An air cylinder lifts a gate through a fork on its rod, and a removable pin joins fork and gate. The fork is 32 mm across, with 16 mm holes and a 16 mm slot; the gate's lug in that slot is 12 mm thick and also has a 16 mm hole. The cylinder pulls with up to 980 N at each lift. A standard DIN 6799 clip for a 12 mm groove keeps the pin in. Fitters must be able to take it out with ordinary tools. The machine maker uses 60 a year.

The holes fix the diameter, so the shank is turned to 15.95 mm and slides in by hand. C45, blackened, wears well enough for a joint that hardly swings.

A head 22 mm across and 4 thick stops the pin on one side of the fork. The clip's groove is 12 mm in diameter and 1.35 wide. It starts 32.2 mm from the head, which gives the 32 mm fork 0.2 mm of end play. Beyond the groove 4 mm of shank backs the clip, and its chamfered end helps the pin find the holes.

The load is small. In double shear, 980 / (2 x 200) is 2.5 MPa, and bending across the slot adds about 11 MPa.

The model, in CadQuery:

```python
"""Clevis pin."""

import cadquery as cq

LEAD_IN = 1
PIN_D = 16
CLEVIS = (32, 83)
PIN_HEAD = (22, 4)
PIN_GROOVE = (12, 1.35)
PIN_TIP = 4

PIN_LENGTH = CLEVIS[0] + PIN_GROOVE[1] + PIN_TIP + 0.2
PIN_GROOVE_Z = CLEVIS[0] + 0.2

head = (
    cq.Workplane("XY")
    .circle(PIN_HEAD[0] / 2)
    .extrude(-PIN_HEAD[1])
    .faces("<Z")
    .edges()
    .chamfer(LEAD_IN)
)
shank = (
    cq.Workplane("XY")
    .circle((PIN_D - 0.05) / 2)
    .extrude(PIN_LENGTH)
    .faces(">Z")
    .edges()
    .chamfer(LEAD_IN)
)
groove = (
    cq.Workplane("XY", origin=(0, 0, PIN_GROOVE_Z))
    .circle(PIN_HEAD[0] / 2)
    .circle(PIN_GROOVE[0] / 2)
    .extrude(PIN_GROOVE[1])
)

result = head.union(shank).cut(groove)
```
